Oil vapour that strays upward from the top jet of a diffusion pump must be caught on a cold surface before it reaches the chamber. This piece hangs round that jet, under a water-cooled copper disc. Depths are measured down from the disc's underside, on the pump's axis.

- The disc has two clearance holes for M4, 24 mm either side of the axis. They are its only mounting and its path for heat.
- The jet's lip has a 28 mm radius at depth 69. Its vapour flows down and outward, 20 degrees from vertical, and must pass untouched.
- A nut and rod of 6 mm radius rise to depth 9.
- Reach at least 10 mm below the lip.
- On assembly it passes down through a ring of 127 mm bore. Keep it slim, as gas flows past outside.
- High vacuum, silicone oil vapour. 300 a year.

Heat from the rim has one way out, up the wall and into the disc, so the cap is 2 mm copper. Nickel plating protects it from tarnish. It is a round, open cup, which suits spinning.

It is 81 mm deep and ends 12 mm below the lip. There the jet has spread to about 28 + 12 × tan 20° = 32 mm radius, and the cap's inside is at 48 mm, so the jet passes freely. Outside it measures about 100 mm and goes easily through the 127 mm ring.

The wall widens from 40 to 48 mm radius toward the rim, a slope of nearly 6 degrees that frees it from the former. A 5 mm radius joins wall and top.

The top is flat and lies against the disc for contact. It has two 4.5 mm holes for the M4 screws and a 6 mm hole in the middle. Its inside is 7 mm above the rod.

The model, in OpenSCAD:

```openscad
// Cold cap, modelled mouth up: its top is the floor here, with the inside at z = 0
// and the face that lies against the disc at z = -CAP_T. Depth below the disc is z + CAP_T.

$fn = 180;

CAP_HOLES = [[-24, 0], [24, 0]];
CAP_R = 48;
CAP_H = 79;
CAP_T = 2;

BORE_R = 3;
BASE_R = CAP_R - 8;
BLEND = 5;
HOLE_R = 2.25;
ARC_STEPS = 24;
eps = 0.1;

// Slope of the wall, and centre of the blend between floor and wall
wall_angle = atan2(CAP_H, CAP_R - BASE_R);
blend_x = BASE_R - BLEND * tan(wall_angle / 2);

// Mandrel line from bore to rim, moved outwards by t
function mandrel(t) = concat(
    [[BORE_R, -t]],
    [for (i = [0 : ARC_STEPS])
        let (a = -90 + wall_angle * i / ARC_STEPS)
        [blend_x + (BLEND + t) * cos(a), BLEND + (BLEND + t) * sin(a)]],
    [[CAP_R + t * sin(wall_angle), CAP_H - t * cos(wall_angle)]]
);

function reversed(points) = [for (i = [len(points) - 1 : -1 : 0]) points[i]];

module spun(t) {
    rotate_extrude()
        polygon(concat(mandrel(t), reversed(mandrel(0))));
}

difference() {
    spun(CAP_T);
    for (p = CAP_HOLES)
        translate([p[0], p[1], -CAP_T - eps])
            cylinder(r = HOLE_R, h = CAP_T + 2 * eps);
}
```
